All distances run from the centre of the stud's ball end, away from the pad.

- Sets the height of an air-bearing pad and carries its load into the machine's frame, while the pad stays free to rock.
- The pad's seat is a hardened 90° cone with a 7 mm mouth, made for a 6 mm ball.
- The frame wall is tapped M10 x 1 and is 11 to 26 mm thick. Its outer face lies 27 to 29 mm away.
- A thin M10 x 1 lock nut, 5 mm high, bears on that outer face.
- The stud is turned from the outside, by hand, while the nut is loose.
- Load: up to 900 N in compression.
- Indoor use; 2,000 a year.

A technician sets this stud by hundredths of a millimetre, then locks it, so the outer end must stay in reach. Wall and nut end at most 34 mm from the ball's centre. I make the stud 41 mm long from there, which leaves about 7 mm outside the nut for adjustment and for a screwdriver slot, 1.5 mm wide and 2 mm deep.

The ball is turned in one piece with the shank. A 6 mm neck runs on for 1.5 mm and then opens at 45° to the full 10 mm, so that the shank stays clear of the seat as the pad rocks. At 900 N the neck carries 900 / 28.3 = 32 MPa, which is little. The narrow contact in the cone is what needs hardness, so I use 420 stainless and harden the ball. The thread runs the whole length of the shank, which suits thick and thin walls alike.

The part in CadQuery (millimetres):

```python
"""Long stud."""

import math
import cadquery as cq

STUD_D = 10
BALL_R = 3
STUD_NECK = 1.5
STUD_SLOT = (1.5, 2)
STUD_L = {"Short stud": 27, "Long stud": 41}

piece = "Long stud"

length, cone = STUD_L[piece], STUD_D / 2 - BALL_R
crown = BALL_R * math.sqrt(0.5)

stud = (
    cq.Workplane("XZ")
    .moveTo(0, -BALL_R)
    .threePointArc((crown, -crown), (BALL_R, 0))
    .lineTo(BALL_R, STUD_NECK)
    .lineTo(STUD_D / 2, STUD_NECK + cone)
    .lineTo(STUD_D / 2, length - 0.7)
    .lineTo(STUD_D / 2 - 0.7, length)
    .lineTo(0, length)
    .close()
    .revolve(360, (0, 0), (0, 1))
)
slot = (
    cq.Workplane("XY", origin=(0, 0, length - STUD_SLOT[1]))
    .box(2 * STUD_D, *STUD_SLOT, centered=(True, True, False))
)

result = stud.cut(slot)
```
